Cover the left side of a lifter's equipment bay, where batteries, pumps and hoses sit. It must keep out hands and splashes and come off for service once the hood is off.

Coordinates: x forward from the front axle, z up from the floor. The frame's outer face is flat, but for a stabiliser leg's lug that is fillet-welded to it from x −355 to −254, its top at z 179.25. It offers M4 threads at (−680, 414), (−613, 414), (−720, 190), (−520, 190) and (−240, 190). The bay ends in front at x −205 and behind at a bulkhead that passes (−791, 180) and leans back 11 degrees.

The hood's underside is an arc of radius 1,072 about (−863, −455). Its skirt laps over the cover's outside and is held to it by M5 screws at (−826, 602), (−519, 545) and (−241, 401). There is no load but a knee or a dropped tool. 200 a year.

Since the frame's face is flat, the cover can be a flat sheet: 2 mm S235, laser-cut, with no bends.

Its front and rear edges follow the front wall and the leaning bulkhead, and the bottom edge lies at z 180, 10 mm below the lower screws. The top is an arc of radius 1,070, so it stays 2 mm under the hood and the skirt hides it.

A straight bottom edge would miss the leg's lug by only 0.75 mm, and the weld on top of the lug stands about 4 mm high. The cover would ride on that weld and couldn't lie flat. So the bottom edge has a notch 6 mm high from x −362 to −248, which leaves nearly 3 mm above the weld. The frame's rail behind it reaches z 203, so the notch opens no way into the bay.

Five 4.5 mm holes take the M4 screws. For the hood's M5 screws a 2 mm sheet is too thin to thread, so there are three 6.4 mm holes for clinch nuts. These stay in the panel when the hood comes off. They lie 12 mm inside the top edge.

The sheet is too large and limp for the tumbler. Its edges are broken by hand to 0.3 mm before powder coating.

The part in FreeCAD (millimetres):

```python
"""Left panel, drawn lying flat: y here is the height z above the floor, and z runs inward from the outer face."""

import math
import FreeCAD as App
import Part
from FreeCAD import Vector

SHEET = 2
EDGE_BREAK = 0.3  # on cut edges: small pieces are tumbled and large plates chamfer-milled; where it is drawn, it is dressed by hand
CLEAR = {3: 3.2, 4: 4.5, 5: 5.5, 6: 6.6, 8: 9, 10: 11, 12: 13}
FRONT_X = -205
PIVOT_X, PIVOT_Z = -1045, 1095
LEAN = 11
COLUMN_R = 75
HOOD_X, HOOD_Z = -863, -455
SHOULDER_R = 1074
HOOD_SCREW_R, HOOD_SCREW_ANGLES, CLINCH_D = 1058, (88, 71, 54), 6.4
PANEL_BOTTOM = 180
LUG_NOTCH, LUG_NOTCH_H = (-362, -248), 6  # clears the weld on top of the leg's lug
STAY_SCREWS = [(-680, 414), (-613, 414)]
RAIL_SCREWS = [(x, 190) for x in (-720, -520, -240)]
PANEL_SCREWS = STAY_SCREWS + RAIL_SCREWS


def polar(r, angle, centre=(0, 0)):
    return centre[0] + r * math.cos(math.radians(angle)), centre[1] + r * math.sin(math.radians(angle))


def column_x(ahead, z):
    """x at height z of a line that runs so far ahead of the column's middle."""
    return PIVOT_X + ahead / math.cos(math.radians(LEAN)) + (PIVOT_Z - z) * math.tan(math.radians(LEAN))


def hood_z(r, x):
    return HOOD_Z + math.sqrt(r**2 - (x - HOOD_X) ** 2)


HOOD_SCREWS = [polar(HOOD_SCREW_R, angle, (HOOD_X, HOOD_Z)) for angle in HOOD_SCREW_ANGLES]


def holes(d, points):
    """Cylinders that cut round holes through the sheet."""
    return [Part.makeCylinder(d / 2, SHEET + 2, Vector(x, y, -1)) for x, y in points]


def break_edges(sheet):
    """Breaks the rims of a sheet's broad faces."""
    rims = [edge for edge in sheet.Edges if edge.BoundBox.ZLength < SHEET / 2]
    return sheet.makeChamfer(EDGE_BREAK, rims)


screws = PANEL_SCREWS

top = SHOULDER_R - 4
rear_top = (HOOD_X + 2, hood_z(top, HOOD_X + 2))
front_top = (FRONT_X, hood_z(top, FRONT_X))
middle_x = (rear_top[0] + front_top[0]) / 2
outline = [
    front_top,
    (FRONT_X, PANEL_BOTTOM),
    (LUG_NOTCH[1], PANEL_BOTTOM),
    (LUG_NOTCH[1], PANEL_BOTTOM + LUG_NOTCH_H),
    (LUG_NOTCH[0], PANEL_BOTTOM + LUG_NOTCH_H),
    (LUG_NOTCH[0], PANEL_BOTTOM),
    (column_x(COLUMN_R, PANEL_BOTTOM), PANEL_BOTTOM),
    (column_x(COLUMN_R, rear_top[1]), rear_top[1]),
    rear_top,
]
lines = Part.makePolygon([Vector(x, y, 0) for x, y in outline])
shoulder = Part.Arc(Vector(*rear_top, 0), Vector(middle_x, hood_z(top, middle_x), 0), Vector(*front_top, 0)).toShape()
panel = Part.Face(Part.Wire(lines.Edges + [shoulder])).extrude(Vector(0, 0, SHEET))
panel = break_edges(panel)

result = panel.cut(holes(CLEAR[4], screws) + holes(CLINCH_D, HOOD_SCREWS))
Part.show(result)
```
